This gear turns a robot's deck through a slewing ring with 85 internal teeth of module 3 and 20 degrees, at a fifth of the gear's speed. It sits on a 20 mm gearbox shaft with a 6 x 6 x 25 key, 102 mm from the ring's centre. Up from the shaft's shoulder, a plate with a 50 mm hole reaches to 5 mm, the ring's teeth run from 11 to 39, the shaft ends at 34 with an M8 thread in it, and a guard that turns with the deck passes over the shaft at 48; a lamp stands 36 mm from the shaft's axis. It passes on 40 N m, and 80 at peak, at up to 75 rpm, greased, and 300 are needed a year.

A fifth of 85 teeth gives 17, which is also about the fewest that a 20 degree hob cuts without weakening the roots. The gear is 57 mm over the teeth and clears the lamp by 7.5.

It can't be toothed all along, because 57 mm won't enter the plate's 50 mm hole. So a 36 mm hub fills the first 11 mm, and 24 mm of teeth follow, all in mesh with the ring. The total of 35 stands 1 mm past the shaft's end, so a washer and screw there clamp the gear and not the shaft.

At 80 N m the teeth push with 80 / 0.0255 = 3.1 kN, about 145 MPa at the root. 42CrMo4, hardened after hobbing, takes that and the wear of a small gear against a large one. The keyway is broached, and the teeth are thinned by 0.2 for backlash.

CAD program (CadQuery, mm):

```python
"""Pinion."""

import math
import cadquery as cq

JOURNAL = 20
KEY_W = 6
KEY_HUB = 2.8
MODULE = 3
PINION_TEETH = 17
BACKLASH = 0.2
PINION_L, PINION_FACE, PINION_HUB, PINION_BORE = 35, 24, 36, JOURNAL + 0.02


def involute_teeth(plane, teeth, inner, outer, play):
    """Teeth between two radii, one on +x, each thinner by play at the pitch circle."""
    pitch = MODULE * teeth / 2
    base = pitch * math.cos(math.radians(20))
    roll = lambda r: math.tan(a := math.acos(min(base / r, 1))) - a
    half = lambda r: (math.pi * MODULE / 2 - play) / (2 * pitch) + roll(pitch) - roll(r)
    point = lambda r, a: (r * math.cos(a), r * math.sin(a))
    start = max(inner, base)
    middle = 0.6 * start + 0.4 * outer
    wheel = plane.moveTo(*point(inner, -half(start)))
    for mid in (2 * math.pi * k / teeth for k in range(teeth)):
        if start > inner:
            wheel = wheel.lineTo(*point(start, mid - half(start)))
        wheel = (
            wheel.threePointArc(point(middle, mid - half(middle)), point(outer, mid - half(outer)))
            .threePointArc(point(outer, mid), point(outer, mid + half(outer)))
            .threePointArc(point(middle, mid + half(middle)), point(start, mid + half(start)))
        )
        if start > inner:
            wheel = wheel.lineTo(*point(inner, mid + half(start)))
        wheel = wheel.threePointArc(
            point(inner, mid + math.pi / teeth),
            point(inner, mid + 2 * math.pi / teeth - half(start)),
        )
    return wheel.close()


pitch = MODULE * PINION_TEETH / 2
teeth = (
    involute_teeth(
        cq.Workplane("XY").workplane(offset=PINION_L - PINION_FACE),
        PINION_TEETH,
        pitch - 1.25 * MODULE,
        pitch + MODULE,
        BACKLASH,
    )
    .extrude(PINION_FACE)
    .edges("|Z")
    .filter(lambda e: math.hypot(e.Center().x, e.Center().y) < pitch - MODULE)
    .fillet(MODULE / 2)
)
hub = cq.Workplane("XY").circle(PINION_HUB / 2).extrude(PINION_L)
keyway = cq.Workplane("XY").box(
    JOURNAL / 2 + KEY_HUB, KEY_W, PINION_L, centered=(False, True, False)
)

result = (
    teeth.union(hub)
    .cut(cq.Workplane("XY").circle(PINION_BORE / 2).extrude(PINION_L))
    .faces("<Z")
    .edges(cq.selectors.RadiusNthSelector(0))
    .chamfer(0.5)
    .cut(keyway)
)
```
